- For a milling machine's cross feed: a gear that always turns with the feed drive, and turns the cross screw only while a dog clutch is closed.
- 300 a year.
- Datum: the plane that the clutch's dog tips reach when closed.
- Driven by a 49-tooth pinion, module 2, 16 mm wide, 98 mm away and 20 to 36 mm behind the datum. Ratio 1 to 1.
- Runs loose on the screw's 24.95 mm journal, which begins 8 mm behind the datum, on a bought bronze bush 25 x 32 x 25, whose front end lies at the datum.
- Held between a circlip 0.1 mm ahead of the datum, 31 mm outside, and a 30 mm shoulder 37 mm behind it. The screw's lock nut, 45 mm outside, begins 38 mm behind the datum.
- The clutch has five dogs, each 32° wide and 7 mm high, 54 mm outside and 36 mm inside. It slides 9 mm.
- Torque up to 61 N m; up to 510 rpm at rapid traverse.
- Oiled by hand daily.

Gear and clutch half are one piece, so the torque passes from teeth to dogs without a key or spline. The blank is turned from 20MnCr5, the teeth are hobbed, the dogs are milled, and the piece is case-hardened, because the dogs strike each time the clutch closes.

The 1 to 1 ratio and 98 mm centres give 49 teeth. At 61 N m they carry 61 / 0.049 = 1.25 kN, so the root sees about 1250 / (16 x 2 x 0.4) = 98 MPa.

Five dogs of 32° leave gaps of 40°, so the clutch finds its way in with 8° to spare. On a mean radius of 22.5 mm each dog takes 61 / 0.0225 / 5 = 540 N, or 9 MPa on its 9 x 7 mm flank. If only one bears, that is still 43 MPa.

The 56 mm hub leaves 12 mm of steel round its bushes. It is 36.9 mm long, which gives 0.2 mm of end play.

The 32 mm bore runs right through and takes two bushes. With the 25 mm one alone, the 30 mm shoulder enters the bore behind it, and the gear can slide back 1.1 mm until it rubs on the lock nut. That makes 1.2 mm of end play. The middle of the teeth, 28 mm behind the datum, then also lies 3 mm beyond the bush's end, so the gear tilts under load. So a second bought bush 25 x 32, cut to 11.9 mm, is pressed in behind the first, flush with the hub's end: it meets the shoulder and carries the teeth.

CAD program (CadQuery, mm):

```python
"""Cross clutch gear."""

from math import acos, cos, degrees, pi, radians, sin, tan
import cadquery as cq


def polar(r, angle):
    return (r * cos(radians(angle)), r * sin(radians(angle)))


def half_tooth(module, teeth, r):
    """Half the angle that an involute tooth of 20 degrees takes at radius r, in degrees."""
    base = module * teeth / 2 * cos(radians(20))
    involute = lambda a: tan(a) - a
    return degrees((pi / 2 - BACKLASH) / teeth + involute(radians(20)) - involute(acos(min(1, base / r))))


def tooth_edges(module, teeth, mid):
    """One involute tooth with the hob's root fillets, and the floor of the gap after it."""
    at = lambda r, angle: cq.Vector(*polar(r, angle))
    pitch, gap = module * teeth / 2, 180 / teeth
    root, tip = pitch - 1.25 * module, pitch + module
    land = gap - degrees(0.1 * module / root)
    rise, fall = ([at(r, mid + side * half_tooth(module, teeth, r)) for r in (root + (0.38 + 3 / teeth) * module, pitch, tip)] for side in (-1, 1))
    return [cq.Edge.makeTangentArc(at(root, mid - land), at(1, mid - land + 90), rise[0]), cq.Edge.makeThreePointArc(*rise),
            cq.Edge.makeThreePointArc(rise[2], at(tip, mid), fall[2]), cq.Edge.makeThreePointArc(*fall[::-1]),
            cq.Edge.makeTangentArc(at(root, mid + land), at(1, mid + land - 90), fall[0]),
            cq.Edge.makeThreePointArc(*(at(root, mid + angle) for angle in (land, gap, 2 * gap - land)))]


def gear_section(module, teeth, phase=0):
    """One of the teeth points to the angle phase."""
    return cq.Wire.assembleEdges([edge for k in range(teeth) for edge in tooth_edges(module, teeth, phase + 360 * k / teeth)])


def meshed(teeth, mate_teeth, toward=0, mate_phase=0):
    """The phase at which a wheel meshes with its mate; toward: the angle at which it lies, seen from the mate."""
    return (toward + 180 + (180 + (toward - mate_phase) * mate_teeth) / teeth) % (360 / teeth)


def dogs(outer, inner, start, end, turn=0):
    """Clutch dogs on an end face."""
    sketch = cq.Workplane("XY", origin=(0, 0, start))
    for k in range(DOGS):
        mid = turn + 360 * k / DOGS
        low, high = mid - DOG_ANGLE / 2, mid + DOG_ANGLE / 2
        sketch = (
            sketch.moveTo(*polar(inner / 2, low))
            .threePointArc(polar(inner / 2, mid), polar(inner / 2, high))
            .lineTo(*polar(outer / 2, high))
            .threePointArc(polar(outer / 2, mid), polar(outer / 2, low))
            .close()
        )
    return sketch.extrude(end - start)


BACKLASH = 0.05  # off each tooth, in modules
DOGS, DOG_ANGLE, DOG_HEIGHT, CLUTCH_STROKE = 5, 32, 7, 9
FRONT_ROOM = -640
CROSS_PAIR = (49, 49)
TRAIN_WIDTH = 16
CROSS_GEAR_Y = -670
CLUTCH_Y, CLUTCH_LENGTH = -724, 36  # groove of the cross clutch
DOG_Y = CLUTCH_Y + CLUTCH_LENGTH / 2 + DOG_HEIGHT + CLUTCH_STROKE
BUSH_25 = (32, 25.02, 25)  # the bronze bush: outside, bore, length; a second one, cut to 11.9, fills the bore behind it
end = FRONT_ROOM - 13.1
toward = -110

teeth = gear_section(2, CROSS_PAIR[1], meshed(CROSS_PAIR[1], CROSS_PAIR[0], toward))
gear = (
    cq.Workplane("XY")
    .add(teeth)
    .toPending()
    .extrude(TRAIN_WIDTH)
    .translate((0, 0, CROSS_GEAR_Y - DOG_Y))
)
gear = gear.union(cq.Workplane("XY").circle(56 / 2).extrude(end - DOG_Y))
gear = gear.union(dogs(54, 36, -DOG_HEIGHT, 0, 180 / DOGS))
gear = gear.cut(cq.Workplane("XY").circle(BUSH_25[0] / 2).extrude(end - DOG_Y))

result = gear
```
